A cell strainer needs a filter that passes particles up to 20 µm and closes the 23.3 mm round opening at the bottom of its polypropylene cup. The cup is moulded around the filter's edge: on the cup's axis, the mould has a recess 25.83 mm across at the filter's level and a plug 23.67 mm across that presses on it, and at least 0.5 mm of edge must lie beyond the plug wherever the filter settles. A pestle may push on it with 10 N, which pulls about 0.9 N on each millimetre of edge. It is wetted by water, buffers and ethanol at 2 to 40 °C, is gamma sterilised, and is used once, at a rate of 500,000 a year.

Holes of 20 µm at this volume point to woven cloth bought on the roll. Polyamide 66 monofilament suits water and ethanol, and it melts well above polypropylene, so the weave survives the moulding.

The cloth is 0.06 mm thick and about 14% open, which means threads of roughly 33 µm at a 53 µm pitch. That gives 0.016 mm² of thread per millimetre of width, so 0.9 N/mm is about 56 MPa, low for drawn monofilament.

The outline is a plain circle of 25.3 mm, punched with a matched punch and die, so it can be laid in the mould at any angle. It reaches 0.815 mm past the plug when centred. The recess lets it drift 0.265 mm, which still leaves 0.55 mm for the resin to soak into. A disc 0.2 mm smaller in diameter would drift 0.1 mm further and reach 0.1 mm less, leaving only 0.35 mm. To keep the 0.5 mm, the disc may be at most 0.05 mm under size in diameter. A steel-rule die, good to 0.1 or 0.2 mm, can't hold that. A ground punch and die can cut to it, but polyamide 66 shrinks by about 0.2% for each 1% of water it loses, which takes another 0.05 mm off the disc. So the disc as drawn can miss the 0.5 mm, and must grow to 25.4 mm. It may then be 0.15 mm under size: 0.05 mm for the punch and die and 0.1 mm for drying. It still has 0.43 mm of room in the recess.

The part in CadQuery (millimetres):

```python
"""Mesh."""

import cadquery as cq

MESH_T = 0.06
MESH_R = 12.65  # the disc nearly fills the mould's recess, so that 0.5 or more of its edge lies in the rim all round while it is at full size

mesh = cq.Workplane("XY").circle(MESH_R).extrude(MESH_T)

result = mesh
```
